On the back of a robot's forearm is a milled flat, about 70 mm across the arm and 27 mm along it, 3 mm below the surrounding surface. Customers plug their tools in here. We want a plate that fills the step and gives the connectors a clean face to seal on.

From the flat's centre, across the arm: an M12 thread at +8 mm for the tool socket, and an M8 thread at -12 mm, closed by a blanking screw. Both threads in the casting are 5 mm deep, and both parts have 8 mm of thread below their heads. The socket's hexagon is 16 mm across flats, the blanking screw's head 13 mm round. Four M3 threads lie at ±23 mm across and ±8 mm along. All six threads go through the casting's 5 mm wall into the hollow forearm. The load is a plug being pushed and pulled by hand. IP54, 1,500 a year.

It is a flat plate with six holes, so I cut it by laser from 5052 sheet and tumble it. No bend is needed.

Thickness matters most. The socket has 8 mm of thread and must still fill the casting's 5 mm, so the plate can take about 3. Sheet of 3.04 mm does that, and also brings the face level with the middle of the forearm's back.

The outline is 56 x 26 mm with 3 mm corners: 0.5 mm of play on each side of the 27 mm flat, and 5 mm from the M3 holes' centres to the edges. The socket passes a 12.5 mm hole and the blanking screw one of 9 mm, so the threads in the casting locate them and the plate never binds. Their heads overlap the holes all round, which leaves a flat land for each sealing ring.

The rings seal only the heads to the plate. If the plate itself lay bare on the flat, splashed water could creep under its edges and down the M3 screws into the forearm, and it would miss IP54. So I bed it on a thin film of neutral-cure silicone sealant, kept 2 mm clear of the M12 and M8 threads, with the same sealant on the threads of the four M3 screws. The socket can be changed without breaking this film; a plate that has been lifted needs a fresh one.

The model, in FreeCAD:

```python
"""Socket plate. It is bedded on neutral-cure silicone sealant, which also goes on the threads of its M3 screws."""

import FreeCAD as App
import Part
from FreeCAD import Vector


def pairs(*spots):
    return [(side * u, v) for u, v in spots for side in (1, -1)]


def corners(u, v, about=(0, 0)):
    return [(about[0] + a, about[1] + b) for a, b in pairs((u, v), (u, -v))]


CLEAR = {2: 2.4, 2.5: 2.9, 3: 3.4, 4: 4.5, 5: 5.5, 6: 6.6, 8: 9, 10: 11}
PANEL_T = 3.04
SOCKET_PLATE = (56, 26)
SOCKET_Y = 8
SPARE_Y = -12
SOCKET_PLATE_SPOTS = corners(SOCKET_PLATE[0] / 2 - 5, SOCKET_PLATE[1] / 2 - 5)


def pierce(shape, spots, d):
    return shape.cut([Part.makeCylinder(d / 2, PANEL_T + 2, Vector(x, y, -1)) for x, y in spots])


length, width = SOCKET_PLATE
piece = Part.makeBox(length, width, PANEL_T, Vector(-length / 2, -width / 2, 0))
piece = piece.makeFillet(3, [e for e in piece.Edges if e.BoundBox.ZLength > PANEL_T / 2])
piece = pierce(piece, SOCKET_PLATE_SPOTS, CLEAR[3])
piece = pierce(piece, [(SOCKET_Y, 0)], 12.5)
piece = pierce(piece, [(SPARE_Y, 0)], CLEAR[8])

result = piece
Part.show(result)
```
